Main horizontal beam of a take-out robot, 400 a year. x runs from the pedestal's middle, y from the beam's. Ten M12 bolts enter from below through welded 6 mm nut bars at x = -200, 13, 226, 439, 652 and y = ±68; 8 mm dowels stand at (546, 68) and (-94, -68). On top go welded pads, 30 wide, for two rails 116 apart (x = -365 to 1,535, M5 every 60), M8 end stops at y = -58 reaching x = -417 and 1,587, M6 belt abutments at y = -6 reaching 1,591, and M4 switch cams around x = -311 and 1,484, y = 29. The back takes M6 tray hangers at x = 135, 830, 1,525 and an M5 switch strip; an M5 cap closes the far end, and a 24 kg cabinet hangs on the near one, bolted to a welded 8 mm end plate. An 81 kg carriage reaches x = 1,253 and twists the beam with 422 N m. This may lower its tool, 863 mm out, by 0.5 mm.

Twist decides the section. An open channel would be hundreds of times softer, so the beam is a closed S235 tube, 180 x 100 x 6 mm. Over the 600 mm beyond the last bolts it turns 422,000 x 600 / (80,000 x 1.2·10⁷) = 0.00026 rad, which is 0.23 mm at the tool.

The 180 mm width leaves a flat top 164 mm wide between the corner radii, enough for both rail pads. The tube runs from x = -425 to 1,600, 8 to 9 mm past the outermost stop and abutment.

It is sawn to length, and the pads, nut bars and end plate are welded on. Only then are the threads cut, so that they run through bar and wall together: an M12 bolt gets 12 mm of thread where the wall alone gives 6. The dowel holes are 8.05 mm, to slip over their pins. Five 6.6 mm holes through top and bottom, on the belt's line, hold the beam down while it is milled.

The part in build123d (millimetres):

```python
"""Traverse beam."""

import math
from dataclasses import dataclass
from build123d import *

X, Y, Z = Vector(1, 0, 0), Vector(0, 1, 0), Vector(0, 0, 1)
HERE = Location()


def facing(at, out, x=None):
    """The place at a point, with its z along out."""
    return Plane(origin=at, z_dir=out, x_dir=x).location


PITCH = {3: 0.5, 4: 0.7, 5: 0.8, 6: 1, 8: 1.25, 10: 1.5, 12: 1.75}
CAP = "ISO4762"
BUTTON = "ISO7380"


@dataclass
class Screws:
    """A pattern of like screws. Their heads bear at the points and face out; the thread begins one grip further in."""

    kind: str
    d: int
    length: int
    grip: float
    out: Vector
    points: list

    def seats(self, place=HERE):
        return [place * facing(point, self.out) for point in self.points]

    def nut_seats(self, *places, wall=0):
        """Where nuts stand, behind the grip and a further wall."""
        return [seat * Pos(0, 0, -self.grip - wall) * Rot(180, 0, 0) for place in places or [HERE] for seat in self.seats(place)]


def grid(xs, ys, zs):
    return [(x, y, z) for x in xs for y in ys for z in zs]


def both(size, middle=0):
    return middle - size, middle + size


def row(first, step, count):
    return [first + k * step for k in range(count)]


SHEET, STOUT_SHEET = 1.5, 2  # thickness of the end cap; of the switch strip
RAIL_PITCH = 60
RAIL_GRIP = 9
TRAVERSE_RAIL = 1900


def rail_screws(length):
    count = int((length - 40) // RAIL_PITCH) + 1
    return Screws(CAP, 5, 20 if length == TRAVERSE_RAIL else 16, RAIL_GRIP, Z, grid(row(-(count - 1) * RAIL_PITCH / 2, RAIL_PITCH, count), [0], [RAIL_GRIP]))


TOP_T = 12
FACING = 2
NUT_BAR, NUT_BAR_Y = (900, 25, 6), 68  # welded under the beam, and tapped together with its wall
TOP_GRIP = NUT_BAR[2] + TOP_T - FACING
BEAM_W, BEAM_H, BEAM_WALL, BEAM_R, BEAM_FROM, BEAM_TO = 180, 100, 6, 8, -425, 1600
BEAM_SEAT = BEAM_H + 4
BEAM_BOLT_MIDDLE, BEAM_BOLT_X = 226, row(-426, 213, 5)
BEAM_BOLTS = Screws(CAP, 12, 25, TOP_T - FACING, -Z, grid([BEAM_BOLT_MIDDLE + x for x in BEAM_BOLT_X], both(NUT_BAR_Y), [-TOP_GRIP]))
NUT_BARS = [Pos(BEAM_BOLT_MIDDLE, 0, 0) * Rot(0, 0, turn) * Pos(0, NUT_BAR_Y, 0) for turn in (0, 180)]
DOWEL_HOLE = 8.05
BEAM_DOWEL = Pos(320, 0, 0)
FIXTURE_HOLES, FIXTURE_HOLE = grid(row(-100, 380, 5), [-6], [0]), 6.6  # under the belt; they hold the beam while it is milled
TRAVERSE_GAUGE, TRAVERSE_RAIL_X = 58, 585
TRAVERSE_RAILS = [Pos(TRAVERSE_RAIL_X, y, BEAM_SEAT) for y in both(TRAVERSE_GAUGE)]
TRAVERSE_STOPS = [facing((TRAVERSE_RAIL_X + way * (TRAVERSE_RAIL / 2 + 2), -TRAVERSE_GAUGE, BEAM_H), Z, way * X) for way in (1, -1)]
LIMIT_Y = 29
LIMIT_CAMS = [Pos(x, LIMIT_Y, BEAM_H) for x in (1484, -311)]
LIMIT_CAM_SCREWS = Screws(CAP, 4, 16, 7.5, Z, grid(both(45), [0], [7.5]))
ZONE_CAM = (410, 1170)
ZONE_CAM_SCREWS = Screws(BUTTON, 5, 8, STOUT_SHEET, Y, grid(row(ZONE_CAM[0] + 20, 240, 4), [BEAM_W / 2 + STOUT_SHEET], [80]))
CAP_SCREWS = Screws(BUTTON, 5, 8, SHEET, -Z, grid([1567, 1588], both(50), [-SHEET]))
HANGER_X = (135, 830, 1525)
HANGER_T = 5
HANGER_SCREWS = Screws(CAP, 6, 12, HANGER_T, Y, grid([0], [BEAM_W / 2 + HANGER_T], [22, 48]))
STOP_FOOT_T = 10
STOP_SCREWS = Screws(CAP, 8, 20, STOP_FOOT_T, Z, grid([18, 42], [0], [STOP_FOOT_T]))


@dataclass
class Belt:
    """An open HTD belt, and the anchors that hold its ends."""

    pitch: int
    width: int
    web: float  # from the back to the land between the teeth
    tooth: float
    under_pitch: float  # from the pitch line to the land
    anchor_t: int
    anchor_w: int
    clamped: int  # length in the anchor

    @property
    def lift(self):  # from the anchor's underside to the belt's back
        return self.anchor_t + self.web

    @property
    def clamp_screws(self):
        return Screws(BUTTON, 4, 12, CLAMP_T + self.web - BELT_SQUEEZE, Y, grid([8, self.clamped - 8], [CLAMP_T - BELT_SQUEEZE], both(self.anchor_w / 2 - 4.5)))

    def tension_screws(self, length, grip, height):
        return Screws(CAP, 5, length, grip, -X, grid([-ANCHOR_TAIL - grip], [height - self.lift], both(TENSION_Z)))


BELT_SQUEEZE = 0.2
ANCHOR_TAIL = 20
CLAMP_T = 4
TENSION_Z = 16
TAKE_UP = 10
ABUTMENT_L = 16
ABUTMENT_H = 12
ABUTMENT_SCREWS = Screws(CAP, 6, 20, ABUTMENT_H, Z, grid([-ABUTMENT_L / 2], both(6.5), [ABUTMENT_H]))
TRAVERSE_BELT = Belt(8, 30, 2.24, 3.2, 0.69, 14, 50, 40)
TRAVERSE_BELT_L = 1840
TRAVERSE_BELT_Y = -6
TRAVERSE_BELT_FROM = -295
TRAVERSE_BELT_AT = facing((TRAVERSE_BELT_FROM, TRAVERSE_BELT_Y, BEAM_H + TRAVERSE_BELT.lift), -Y, X)


def boss(d, z0, z1, *places, mode=Mode.ADD):
    with Locations(*[place * Pos(0, 0, (z0 + z1) / 2) for place in places or [HERE]]):
        Cylinder(d / 2, abs(z1 - z0), mode=mode)


def bore(d, z0, z1, *places):
    boss(d, z0, z1, *places, mode=Mode.SUBTRACT)


def tapped_holes(screws, *places, depth=None):
    """The cuts go three pitches past the screw's tip; here they all break through the 6 mm wall."""
    depth = depth or math.ceil(screws.length - screws.grip + 3 * PITCH[screws.d])
    bore(screws.d, -screws.grip - depth, -screws.grip, *[seat for place in places or [HERE] for seat in screws.seats(place)])


def belt_ends(belt_at, length):
    """The places of a belt's two anchors."""
    return belt_at, belt_at * Pos(length, 0, 0) * Rot(0, 180, 0)


def abutments(belt, belt_at, length, gaps):
    return [end * facing((-ANCHOR_TAIL - gap, -belt.lift, 0), Y, X) for end, gap in zip(belt_ends(belt_at, length), gaps)]


TRAVERSE_GAPS = (0, TAKE_UP)

with BuildPart() as beam:
    with BuildSketch(Plane.YZ.offset(BEAM_FROM)):
        with Locations((0, BEAM_H / 2)):
            RectangleRounded(BEAM_W, BEAM_H, BEAM_R)
            RectangleRounded(BEAM_W - 2 * BEAM_WALL, BEAM_H - 2 * BEAM_WALL, BEAM_R - BEAM_WALL, mode=Mode.SUBTRACT)
    extrude(amount=BEAM_TO - BEAM_FROM)
    tapped_holes(rail_screws(TRAVERSE_RAIL), *TRAVERSE_RAILS)
    tapped_holes(STOP_SCREWS, *TRAVERSE_STOPS)
    tapped_holes(ABUTMENT_SCREWS, *abutments(TRAVERSE_BELT, TRAVERSE_BELT_AT, TRAVERSE_BELT_L, TRAVERSE_GAPS))
    tapped_holes(LIMIT_CAM_SCREWS, *LIMIT_CAMS)
    tapped_holes(ZONE_CAM_SCREWS)
    tapped_holes(HANGER_SCREWS, *[Pos(x, 0, 0) for x in HANGER_X])
    tapped_holes(CAP_SCREWS)
    bore(FIXTURE_HOLE, 0, BEAM_H, *map(Pos, FIXTURE_HOLES))
    tapped_holes(BEAM_BOLTS)
    bore(DOWEL_HOLE, 0, BEAM_WALL, *[bar * BEAM_DOWEL for bar in NUT_BARS])

result = beam.part
```
